Job: the last cross member of the robot's tilting deck. It joins the two side members and passes the deck's load into the rear hinge.

Datum is the beam's centre, in the deck's middle plane. The side members are 80 mm high, level with the beam, and their inner faces are 540 mm to each side. The hinge axis runs along the machine, 100 mm below. Two hinge lugs, each 10 mm thick with 35 mm between them, meet the beam's underside 40 mm below the datum, over a width of 180 mm.

The rear bumper's two foot plates, 150 x 60 mm, lie against the rear face, 40 mm behind the datum. They are centred 300 mm to each side at datum height. Each has two M10 bolts, 110 mm apart, and must come off without access from inside.

With ruts, the hinge pushes up or down with 8 kN. Outdoors, 20 a year.

Both the hinge lugs and the bumper feet want flat faces 40 mm from the centre, which points to a square tube of 80 x 80 mm. S235 hollow section with a 5 mm wall is sawn to 1,080 mm, fits between the side members and is welded in. It gets its powder coat with the deck.

The hinge load in the middle of the span decides the wall. Taken as simply supported, the beam sees 8,000 x 1,080 / 4 = 2.16 kN m. With a section modulus of about 33,000 mm³ that makes 65 MPa. The welded ends lower it further.

The bumper bolts cannot have nuts behind a closed tube. The rear wall therefore has four 13 mm holes for M10 rivet nuts, at 245 and 355 mm on each side of the middle. They lie at mid height, where vertical bending hardly stresses the wall, and well away from the hinge.

In plain holes the nuts' heads would stand about 1.5 mm proud and hold the bumper's feet off the wall. Each hole therefore has a 90° countersink, 16 mm across and 1.5 mm deep, and the nuts are the kind with a countersunk head.

The part in CadQuery (millimetres):

```python
"""Deck rear beam."""

import cadquery as cq

SIDES = (1, -1)

RIVET_NUT_HOLE, RIVET_NUT_HEAD = 13, 16  # the head is countersunk, 90 degrees
DECK_HALF = 600
DECK_SIDE = 60
STUB_X = 300
STUB_HOLES = (-55, 55)

half = DECK_HALF - DECK_SIDE
bore = cq.Workplane("XY").box(2 * half, 70, 70).edges("|X").fillet(5)
beam = cq.Workplane("XY").box(2 * half, 80, 80).edges("|X").fillet(10).cut(bore)

# sinks the nuts' heads, so that the bumper's feet lie flat
result = (
    beam.copyWorkplane(cq.Workplane("ZX", origin=(0, 40, 0)))
    .pushPoints([(0, side * STUB_X + x) for side in SIDES for x in STUB_HOLES])
    .cskHole(RIVET_NUT_HOLE, RIVET_NUT_HEAD, 90, depth=5)
)
```
